Datum: the top of a 20 mm aluminium fixture plate.
- Four of these carry a radiator by its two end tanks while a robot welds it.
- The tank's underside must lie 43 mm above the plate. The tank is 56 mm wide and 384 mm long. The weld seam runs along its inner edge, and its outer lower edge is rounded by 6 mm.
- The torch comes from below too, through a window that ends 16 mm outboard of the seam. Keep at least 25 mm clear of the seam.
- Clamps press down with up to 180 N on one rest. The fixture is also turned upside down.
- Fixing is from above, into threads in the plate.
- Hot spatter falls on it.
- 480 a year.

Spatter and daily loading call for a hard, plain block. It is sawn from 60 x 25 mm bright C45 bar, milled to 24 mm with its upright edges rounded by 2 mm, and faced to 43 mm, the one size that matters, then blackened.

In plan it is 24 x 60 mm. Its inner side stands 28 mm from the seam, which leaves the torch its room, and its outer side runs 2 mm past the tank's flat underside. The 60 mm along the tank give a steady seat and space for two M8 screws, 34 mm apart, so the block can't turn.

The counterbores are 17 mm deep. An 8 mm screw head then lies 9 mm below the seat, where it can't touch the tank, and an M8 x 40 screw still has 14 mm in the plate. Each 14 mm counterbore leaves 5 mm of wall on either side. At 180 N the stress is negligible.

CAD program (CadQuery, mm):

```python
"""Tank rest."""

import cadquery as cq

CLEAR = {4: 4.5, 5: 5.5, 6: 6.6, 8: 9, 10: 11, 12: 13.5, 16: 17.5}  # clearance holes, ISO 273
COUNTERBORE = {5: 10, 6: 11, 8: 14, 10: 18, 12: 20}
FRAME_TOP = 5
PLATE = 900, 590, 20
PLATE_TOP = FRAME_TOP + PLATE[2]
TANK_Z = (68, 110)
REST = (24, 60, TANK_Z[0] - PLATE_TOP)
REST_SCREW_Y = 17

REST_SCREWS = [(0, -REST_SCREW_Y), (0, REST_SCREW_Y)]

rest = (
    cq.Workplane("XY")
    .box(*REST, centered=(True, True, False))
    .edges("|Z")
    .fillet(2)
    .faces(">Z")
    .workplane(origin=(0, 0, REST[2]))
    .pushPoints(REST_SCREWS)
    .cboreHole(CLEAR[8], COUNTERBORE[8], 17)
)

result = rest
```
